Background: two travelling bridges run on beams 6.55 m long. This is the upper flange of one such beam.

- It fits between two end plates whose inner faces are 6,520 mm apart.
- A 10 mm web is welded under its middle, and a crane rail 50 mm wide on top of its middle.
- The beam is 410 mm deep and gets an equal flange below. It must carry 150 kN m.
- Safety hooks on the bridges reach under one edge. Measured from the rail's middle, a hook's toe begins at 110 mm and its upright at 160 mm. The toe needs at least 25 mm of flange above it. A hook is 25 mm thick and must hold 80 kN.
- The bridge can shift 5 mm sideways on one runway and up to 13 mm on the other.
- Eight a year.

Two things size this flange: the beam's bending and the hooks that run along its edge.

It is 300 mm wide, so its edge lies 150 mm from the rail's middle. That gives a hook 40 mm to catch, or 27 mm after the largest shift, and leaves 10 mm to an upright at 160 mm. On the looser runway that is 3 mm short of the full 13 mm, and no other flange width cures it: toe and upright stand 50 mm apart, and 25 + 13 + 13 = 51 mm is needed. The hook's designer is therefore asked to move the whole upright out by 5 mm, to 165 mm, which leaves 2 mm after the largest shift. The toe also passes the end plate at the middle column, whose top reaches 100 mm from the rail's middle, and it can come as near as 97 mm; that plate's designer is asked to cut it back to 95 mm.

For the beam's bending 15 mm of thickness is enough, here and below: two such flanges and the web give the 410 mm beam a section modulus of 1.94 million mm³. The worst moment then makes 150 / 1.94 = 77 MPa, which S355 carries easily.

The hooks need more. After the largest shift a toe can press 123 mm from the rail's middle, 98 mm out from the rail's side. Spread at 45 degrees, its 80 kN bends a strip 25 + 2 × 98 = 221 mm wide. At 15 mm thick that would make 80,000 × 98 / (221 × 15² / 6) = 946 MPa, where S355 yields at 355. The flange is therefore 30 mm thick, which brings this down to 237 MPa; S355 of that thickness yields at 345. No hook pulls at the flange below, so that one stays 15 mm thick and equals this one only in length and width. The extra 15 mm stands above the beam's 410 mm, in place of the rail's lowest 15 mm, so that the rail's top and the hooks keep their heights. The rail's designer is asked to make it 25 mm high instead of 40, and to put 15 mm of packing under it where it runs on past the flange, over end plates and column.

The part is one plate, 30 mm thick and 6,520 mm long, flame-cut because many laser cutters don't take that thickness. It has no holes, because rail, web and end plates are all welded on. The cut outline gets a 0.5 mm break.

The part in CadQuery (millimetres):

```python
"""Runway top flange."""

import cadquery as cq

PLATE_BREAK = 0.5
BAY = 6700
COLUMN = 300
FLANGE_T = 15  # thickness of the lower flange and the end plates
TOP_FLANGE_T = 30  # a hook pulls at its edge with 80 kN
RUNWAY_L = BAY - COLUMN / 2  # from the middle column to a corner column, end plates included


result = (
    cq.Workplane("XY", origin=(RUNWAY_L / 2, 0, 0))
    .box(RUNWAY_L - 2 * FLANGE_T, COLUMN, TOP_FLANGE_T)
    .faces("|Z")
    .edges()
    .chamfer(PLATE_BREAK)
)
```
